The tray hangs in front of a drone's hub and carries up to 1 kg: either a camera gimbal, whose hanger has four M3 holes at 7 × 12 mm, or a battery of 106 × 35 × 25 mm strapped flat underneath. From its centre, x across the craft, it bolts up to two sliding clamps with M2.5 bolts at x = ±40 mm; their feet rest on its top face. It slides fore and aft with them until its rear edge meets the landing gear. Nothing may stand out of the underside where the battery lies. We make 2,000 a year.

What settles the thickness is the flush underside. The bolts sit right over the battery, so their heads are sunk 1.45 mm, and 2 mm phenolic laminate leaves half a millimetre below the cone. The sheet is routed with the underside up, countersinks included.

At 116 × 36 mm the tray covers the battery's full length and width. Two strap slots, 88 × 3 mm, run along it at ±12.5 mm, so a strap can sit anywhere in the 58 mm between the clamps' feet. The gimbal's four holes are in the middle, with an oval window on each side to save mass and a short slot near each end. With 10 N at the centre of the 80 mm span the moment is 200 N mm. Slots and holes leave 23.6 mm of width there, so the stress is about 13 MPa.

The part in CadQuery (millimetres):

```python
"""Tray. Underside up. Takes a gimbal on its holes, or a 106 x 35 x 25 pack on straps, flat over the sunk bolt heads."""

import cadquery as cq

tray_sheet = 2
bolt_hole, small_hole = 3.2, 2.7  # M3 and M2.5 clearance
sink_d = 5.6  # takes the head of an ISO 10642 M2.5 flush
strap_slot = 3
rail_x = 30
tray_size = (116, 36)
tray_corner = 4
tray_slot_y, tray_slot_length = 12.5, 88
tray_oval_x, tray_oval = 18, (20, 13)
tray_end_x, tray_end_slot = 50, 8
gimbal_pitch = (7, 12)  # four holes for a gimbal's hanger
clamp_screw_x = 10
tray_bolts = [(side * (rail_x + clamp_screw_x), 0) for side in (1, -1)]

tray = (
    cq.Workplane("XY")
    .box(*tray_size, tray_sheet, centered=(True, True, False))
    .edges("|Z")
    .fillet(tray_corner)
    .faces(">Z")
    .workplane(origin=(0, 0, 0))
    .pushPoints([(0, -tray_slot_y), (0, tray_slot_y)])
    .slot2D(tray_slot_length, strap_slot)
    .cutThruAll()
    .pushPoints([(-tray_oval_x, 0), (tray_oval_x, 0)])
    .slot2D(*tray_oval)
    .cutThruAll()
    .pushPoints([(-tray_end_x, 0), (tray_end_x, 0)])
    .slot2D(tray_end_slot, bolt_hole)
    .cutThruAll()
    .pushPoints(tray_bolts)
    .cskHole(small_hole, sink_d, 90)
    .rarray(*gimbal_pitch, 2, 2)
    .hole(bolt_hole)
)

result = tray
```
